A small mast on top of a moving vertical axis carries two wire feeders and their spools. It has two upright plates, and this part is the foot between them.

Datum: the mast's front edge, on its centre line, level with the top of the axis.
- Below: a block 48 wide, from 20 to 80 behind the datum. Four long M4 screws pass down through it, 20 to each side, at 34.5 and 65.5 behind.
- Sides: the upright plates stand with their inner faces 50 apart and are 80 deep. Each is held by two M4 screws, 10 and 50 behind, 4 up.
- A cable clip needs an M4 thread 12 to the right and 20 behind.
- Each plate carries a 0.7 kg feeder (70 up, 40 out) and a 1 kg spool (190 up, 40 out).
- Sideways acceleration is 2 m/s².
- 60 a year.

The foot is a plate that takes screws in two directions: down into the axis and sideways into its own edges. The edge threads set the thickness. At 8 mm, an M4 thread keeps 2 mm of metal above and below.

The outline is a 50 x 80 mm rectangle, laser-cut from 6061 plate; the holes are drilled in a jig. The width sets the distance between the uprights, and the full depth supports their whole foot.

Weight and acceleration tip each upright outward with 667 + 478 = 1,145 N mm. The screws sit 4 mm from the edge it tips about, so the pair pulls with 286 N, or 143 N each. The edge holes are 13 mm deep, far more thread than that needs.

The clip's thread lies over the block's front edge.

The model, in CadQuery:

```python
"""Mast base."""

import cadquery as cq

CLEAR = {3: 3.4, 4: 4.5, 5: 5.5, 6: 6.6, 8: 9, 10: 11}  # clearance holes, ISO 273
SIDES = (-1, 1)


def grid(a, b, at=(0, 0)):
    """Four points, a and b to each side of at."""
    return [(at[0] + i * a, at[1] + j * b) for i in SIDES for j in SIDES]


CARRIAGE_TOP = 42
HEAD_T = 8
BEAM_PORTS = grid(20, 15.5, (0, CARRIAGE_TOP + HEAD_T))
MAST_IN = 25
MAST_D = 80
BASE_T = 8
MAST_FOOT_HOLES = (10, 50)
CLIP_AT = (12, 20)


def make_mast_base():
    base = (
        cq.Workplane("XY")
        .box(2 * MAST_IN, MAST_D, BASE_T, centered=(True, False, False))
        .edges("|Z")
        .fillet(1)
        .faces(">Z")
        .workplane(origin=(0, 0, 0))
        .pushPoints(BEAM_PORTS)
        .hole(CLEAR[4])
        .faces(">Z")
        .workplane(origin=(0, 0, 0))
        .pushPoints([CLIP_AT])
        .hole(4)
    )
    for s in SIDES:
        foot_holes = (
            cq.Workplane("YZ", origin=(s * MAST_IN, 0, 0))
            .pushPoints([(y, BASE_T / 2) for y in MAST_FOOT_HOLES])
            .circle(4 / 2)
            .extrude(-s * 13)
        )
        base = base.cut(foot_holes)
    return base


result = make_mast_base()
```
